A greased bevel gear pair runs in a channel-shaped case inside a robot's hull, and this part closes the case's open side and open rear end, to keep grease in and cables out; we need 100 a year. Measured from the axle's axis and the plane of the open side, the case reaches 27.5 mm back, 46 mm forward and 29.5 mm up and down, and the hull's wall lies 48 mm behind that plane, with a 5.5 mm weld fillet at its foot. The case's front wall has two M3 threads, 42 mm ahead of the axis and 23 mm above and below it, and the motor's flange, which stands out past the open side, begins at 46 mm.

The cover carries no load, so thin sheet will do: 1.5 mm 5052, laser-cut and folded once to an angle. One leg lies on the open side and the other closes the rear, which saves a second piece and a joint.

Both legs are 59 mm wide, like the case. The long leg ends 0.3 mm short of the motor's flange. The rear leg stops 5.5 mm before the hull's wall, so its lower corner misses the weld. Its inner face stands 1.5 mm behind the case, because the bend has a 1.5 mm inner radius and the case's square corner would otherwise ride on it. That leaves a narrow gap, and the 24 mm wide groove by which the gear's hub enters the case from the rear runs 2 mm past the leg's end. Grease tolerates both, and oil would not.

Two 3.4 mm holes at the front take the screws. The rear needs none, since nothing pushes on it.

The model, in build123d:

```python
"""Gear cover. x runs forward from the axle's axis, y is vertical, and z runs from the robot's centre plane toward the hull's wall: the case's open side lies at z = 97."""

import math
from functools import cache
from build123d import *

CLEAR = {1.6: 1.8, 3: 3.4, 4: 4.5, 5: 5.5, 6: 6.6, 8: 9, 10: 11}
HULL_W = 149
SIDE_T = 4
INSIDE_W = HULL_W - SIDE_T
MOTOR_X = 46
CASE_BACK = 27.5
CASE_HALF = 29.5
CASE_FRONT = 8
CASE_W = 97
CASE_COVER_T = 1.5
WELD_ROOM = 5.5  # the rear leg stops so far short of the hull's wall, to miss the weld at its foot
HEAD = (Align.CENTER, Align.CENTER, Align.MAX)


def bore(d, depth):
    Cylinder(d / 2, depth, align=HEAD, mode=Mode.SUBTRACT)


def filleted(points, radii):
    """The edges of an open polyline whose inner corners have these radii."""
    points, edges = [Vector(p) for p in points], []
    here = points[0]
    for a, b, c, r in zip(points, points[1:], points[2:], radii):
        u, v = (a - b).normalized(), (c - b).normalized()
        half = math.radians(u.get_angle(v)) / 2
        start, end = b + u * (r / math.tan(half)), b + v * (r / math.tan(half))
        edges += [Edge.make_line(here, start), Edge.make_three_point_arc(start, b + (u + v).normalized() * (r / math.sin(half) - r), end)]
        here = end
    return [*edges, Edge.make_line(here, points[-1])]


def beside(points, gap):
    """A flat polyline, moved to its left by gap."""
    points = [Vector(p) for p in points]
    lefts = [Vector(0, 0, 1).cross(b - a).normalized() for a, b in zip(points, points[1:])]
    return [p + (m + n) * (gap / (1 + m.dot(n))) for p, m, n in zip(points, [lefts[0], *lefts], [*lefts, lefts[-1]])]


def folded(points, t, r):
    """The section of a sheet of thickness t along this centre line, with inner bend radius r."""
    spots = [Vector(p) for p in points]
    turns = [math.copysign(1, (b - a).cross(c - b).Z) for a, b, c in zip(spots, spots[1:], spots[2:])]
    left, right = beside(points, t / 2), beside(points, -t / 2)
    edges = filleted(left, [r + t * (k < 0) for k in turns]) + filleted(right, [r + t * (k > 0) for k in turns])
    return Face(Wire([*edges, Edge.make_line(left[0], right[0]), Edge.make_line(left[-1], right[-1])]))


CASE_COVER_SCREWS = [(MOTOR_X - CASE_FRONT / 2, y) for y in (-23, 23)]
CASE_COVER_BACK = (-CASE_BACK - 1.5 * CASE_COVER_T, CASE_W - CASE_COVER_T / 2)
CASE_COVER_LINE = [(CASE_COVER_BACK[0], INSIDE_W - WELD_ROOM), CASE_COVER_BACK, (MOTOR_X - 0.3, CASE_COVER_BACK[1])]


@cache
def make_gear_cover():
    with BuildPart() as cover:
        extrude(Plane.XZ * folded(CASE_COVER_LINE, CASE_COVER_T, CASE_COVER_T), amount=CASE_HALF, both=True)
        with Locations(*[(x, y, CASE_W) for x, y in CASE_COVER_SCREWS]):
            bore(CLEAR[3], CASE_COVER_T)
    return cover.part


result = make_gear_cover()
```
